A bedside cabinet rests on its metal base through this horizontal board, which also ties the two sides together, 464 mm apart. Taking the middle of the front edge as datum, the base's four M6 bolts come up from below at 205 mm to either side, 13 and 387 mm back. The cabinet is 400 mm deep. A 3 mm trim strip finishes flush in the front edge, out to 157 mm either side of the middle, and metal plates cover the edge beyond. The drawer front passes 20 mm above the board's underside. Cabinet and contents weigh up to 66 kg; with the drawers open, nearly all of that can bear at the two front bolts, about 325 N each. The room is heated and its humidity varies. 3,000 are needed a year.

The bolts settle the thickness. MDF holds no machine thread, so each bolt gets a screw-in M6 insert 13 mm long, in a 9 mm bore 14 mm deep. In 18 mm board that leaves 4 mm above the bore; 15 mm board would leave 1 mm. The top surface still stays 2 mm below the drawer front.

The board is 464 x 400 mm, routed and painted. Each end has three 6 mm dowel holes, 22 mm deep, and two 2.5 mm screw pilots between them, so screws can clamp the joint while the glue sets. The front recess is 3 mm deep and runs out under the metal plates.

The bolt positions leave only 8.5 mm of board between a bore and the nearest long edge. I accept that, but the first samples need checking for splits when the inserts are driven.

CAD program (FreeCAD, mm):

```python
"""Bottom, drawn upside down: z = 0 is its top surface in use, and the insert bores open in its underside, at z = 18."""

import FreeCAD as App
import Part
from FreeCAD import Vector

WIDTH = 500
DEPTH = 400
GLASS = 3
BOARD, BOTTOM_T = 15, 18  # the bottom is thicker, for its inserts
OPENING = WIDTH - 2 * (GLASS + BOARD)
PLATE_ARM = 93
MIRROR_T = 3
RECESS_R = 4.5  # run-out of the mirrors' recess, under the corner plates
TRIM_X = WIDTH / 2 - PLATE_ARM  # where the corner plates end
DOWEL_D = 6
DOWEL_L = 30
DOWEL_IN_SIDE = 9
EDGE_BORE = (DOWEL_D, DOWEL_L - DOWEL_IN_SIDE + 1)
DOWEL_Y = (40, 200, 360)
SCREW_Y = (120, 280)
PILOT_D = 2.5
EDGE_PILOT = (PILOT_D, 25)
TUBE = 18
FRAME_INSET = 4
BOLT_X = 205
INSERT_BORE = (9, 14)
FRAME_Y = (FRAME_INSET + TUBE / 2, DEPTH - FRAME_INSET - TUBE / 2)
BOLTS = [(s * BOLT_X, y) for y in FRAME_Y for s in (-1, 1)]


def bore_ends(panel, length, thickness, ys, d, depth):
    """Blind holes along the middle of both ends of a panel."""
    bores = [
        Part.makeCylinder(
            d / 2, depth, Vector(s * length / 2, y, thickness / 2), Vector(-s, 0, 0)
        )
        for s in (-1, 1)
        for y in ys
    ]
    return panel.cut(bores)


def make_recess(thickness):
    y0, y1 = MIRROR_T - 2 * RECESS_R, MIRROR_T
    ym = MIRROR_T - RECESS_R
    x_end = TRIM_X + RECESS_R
    a, b = Vector(-TRIM_X, y0, 0), Vector(TRIM_X, y0, 0)
    c, d = Vector(TRIM_X, y1, 0), Vector(-TRIM_X, y1, 0)
    outline = Part.Wire(
        [
            Part.LineSegment(a, b).toShape(),
            Part.Arc(b, Vector(x_end, ym, 0), c).toShape(),
            Part.LineSegment(c, d).toShape(),
            Part.Arc(d, Vector(-x_end, ym, 0), a).toShape(),
        ]
    )
    return Part.Face(outline).extrude(Vector(0, 0, thickness))


bottom = Part.makeBox(OPENING, DEPTH, BOTTOM_T, Vector(-OPENING / 2, 0, 0))
bottom = bottom.cut(make_recess(BOTTOM_T))
bottom = bore_ends(bottom, OPENING, BOTTOM_T, DOWEL_Y, *EDGE_BORE)
bottom = bore_ends(bottom, OPENING, BOTTOM_T, SCREW_Y, *EDGE_PILOT)

insert_d, insert_depth = INSERT_BORE
bottom = bottom.cut(
    [
        Part.makeCylinder(
            insert_d / 2, insert_depth, Vector(x, y, BOTTOM_T), Vector(0, 0, -1)
        )
        for x, y in BOLTS
    ]
)

result = bottom
Part.show(result)
```
